A glass lifting head is set down by crane on its transport stand. Its main beam, a 60 mm square tube with 8 mm corner radii, comes to rest at each end on top of an upright post. This part receives the tube there.

- Post: 60 mm square tube. Datum is its outer face; it reaches from 0 to 60 mm inward.
- The beam ends 44 mm inward of the datum and runs on inward from there.
- The beam's underside lies 6 mm above the post's top.
- Catch a beam that comes down up to 10 mm off line, and leave it little sideways play once down.
- Load: half of a 280 kg head, 1.4 kN, possibly all at the inner edge.
- Outdoors all year, with the beam scraping on it.
- 80 a year.

Only 16 mm of the beam lies over the post, so the seat has to reach inward. I make it 120 mm long, which gives the beam 76 mm of support and leaves 60 mm overhanging. With the load at the inner edge, the 50 mm floor alone would see 1.4 kN x 60 mm on 300 mm³, about 280 N/mm², too much for S235. The side walls turn it into a channel and solve that.

The same walls do the catching. They're folded up by 70°, not 90, so the mouth is 84 mm wide and takes a beam 12 mm off line. At the bottom they close to about 1.5 mm from the tube's corners.

It is one laser-cut blank of 6 mm S235 with two folds of 6 mm inside radius. The thickness fills the 6 mm between post and beam exactly. Hot-dip zinc, put on after welding to the post, stands the weather and the scraping.

CAD program (CadQuery, mm):

```python
"""Saddle: x across the beam, y along it, z up from the post's top. The origin is at the saddle's middle, 60 mm inward of the post's outer face."""

import math

import cadquery as cq

SADDLE_L, SADDLE_H, SADDLE_T, SADDLE_GAP = 120, 46, 6, 62
SADDLE_FOLD = 70  # the walls lean out to lead the beam in

SADDLE_HALF = SADDLE_GAP / 2 - SADDLE_T


def fold(radius, angle, along=0):
    """A point of the folded wall's section: around the bend by angle, then along the wall."""
    a = math.radians(angle)
    return (
        SADDLE_HALF + radius * math.sin(a) + along * math.cos(a),
        2 * SADDLE_T - radius * math.cos(a) + along * math.sin(a),
    )


inner, outer = SADDLE_T, 2 * SADDLE_T
wall = SADDLE_H - outer

saddle = (
    cq.Workplane("XZ")
    .moveTo(0, 0)
    .lineTo(SADDLE_HALF, 0)
    .threePointArc(fold(outer, SADDLE_FOLD / 2), fold(outer, SADDLE_FOLD))
    .lineTo(*fold(outer, SADDLE_FOLD, wall))
    .lineTo(*fold(inner, SADDLE_FOLD, wall))
    .lineTo(*fold(inner, SADDLE_FOLD))
    .threePointArc(fold(inner, SADDLE_FOLD / 2), (SADDLE_HALF, SADDLE_T))
    .lineTo(0, SADDLE_T)
    .close()
    .extrude(SADDLE_L / 2, both=True)
    .mirror("YZ", union=True)
)

result = saddle
```
